- Fixed axle of a hub-motor wheel; the wheel turns round it and the motor's leads leave through it.
- Datum: the tyre's middle plane, z outboard.
- Two 6002 bearings, bore 15, at z −19 to −10 and 16 to 25. Their inner rings stand still and must slide on.
- A 15 mm shaft seal at z −24.5 to −19.5.
- Stator: bore 18 H7 with a flat 8 mm from the axis, from z 3 to 13. It must not slip at 12 N m.
- An arm holds the inboard end from z −56 to −26, between a flat face 6.5 mm above the axis and a trough 14.8 mm wide.
- Ten motor leads start beside the stator, in a bush 8 mm outside, and leave at the inboard end.
- Load at z 0: 340 N up and 171 N fore and aft.
- Wet floors, disinfectant drips. 400 a year.

Leads, bearings and stator all share one 82 mm shaft, so it is turned from stainless 303 bar, and the bearing and seal seats are ground. The inner rings stand still, so their seats are g6 and slide. The stator seat is 18.04 mm, a press fit in its H7 bore, against a 20 mm collar that also spaces the inboard bearing. A flat clocks it.

An 8 mm bore runs from the inboard end to just past a cross hole in the collar, where the leads come in. It stops there, so the outboard end stays solid.

The arm's end is 14.8 mm in diameter with a flat 6.5 mm from the axis, which keeps the motor's 12 N m from turning the axle. The combined load is 380 N, and at the arm's edge it makes 380 × 26 = 9,900 N mm. The hollow, flatted section has about 260 mm³, so the bending stress is 38 MPa, low for this steel.

The part in FreeCAD (millimetres):

```python
"""Axle."""

import FreeCAD as App
import Part
from FreeCAD import Vector

UP = Vector(0, 0, 1)
RIGHT = Vector(1, 0, 0)
HUB_FLOOR = 16
BEARING_D = 15
BEARING_W = 9
BEARING_SEATS = (-19, HUB_FLOOR)
AXLE_END, SHANK_D, AXLE_BORE, AXLE_BORE_END, AXLE_FLAT, FLAT_END = -57, 14.8, 8, 2, 6.5, -25
STATOR_BORE, STATOR_SEAT, STATOR_FLAT, LEAD_AT = 18, 3, 8, -3
STATOR_SEAT_D = STATOR_BORE + 0.04  # press fit in the stator's H7 bore


def turned(*profile):
    points = [Vector(r, 0, z) for r, z in profile]
    face = Part.Face(Part.makePolygon(points + points[:1]))
    return face.revolve(Vector(0, 0, 0), UP, 360)


BORE_R = BEARING_D / 2 - 0.006
AXLE_TIP = HUB_FLOOR + BEARING_W
INNER_SHOULDER = BEARING_SEATS[0] + BEARING_W
AXLE_SHANK = ((SHANK_D / 2 - 0.6, AXLE_END), (SHANK_D / 2, AXLE_END + 0.6), (SHANK_D / 2, FLAT_END), (BORE_R, FLAT_END + 1), (BORE_R, INNER_SHOULDER), (10, INNER_SHOULDER))
AXLE_NOSE = ((BORE_R - 0.6, AXLE_TIP), (BORE_R, AXLE_TIP - 0.6), (BORE_R, HUB_FLOOR), (STATOR_SEAT_D / 2 - 0.3, HUB_FLOOR), (STATOR_SEAT_D / 2, HUB_FLOOR - 0.6),
             (STATOR_SEAT_D / 2, STATOR_SEAT), (10, STATOR_SEAT))

axle = turned((0, AXLE_BORE_END), (AXLE_BORE / 2, AXLE_BORE_END), (AXLE_BORE / 2, AXLE_END), *AXLE_SHANK, *AXLE_NOSE[::-1], (0, AXLE_TIP))
for flat, start, end in ((AXLE_FLAT, AXLE_END, FLAT_END), (STATOR_FLAT, STATOR_SEAT, AXLE_TIP)):
    axle = axle.cut(Part.makeBox(5, 20, end - start, Vector(flat, -10, start)))
lead_hole = Part.makeCylinder(AXLE_BORE / 2, 12)
lead_hole.Placement = App.Placement(Vector(0, 0, LEAD_AT), App.Rotation(Vector(0, 1, 0), UP, RIGHT, "ZXY"))
axle = axle.cut(lead_hole)

result = axle.removeSplitter()
Part.show(result)
```
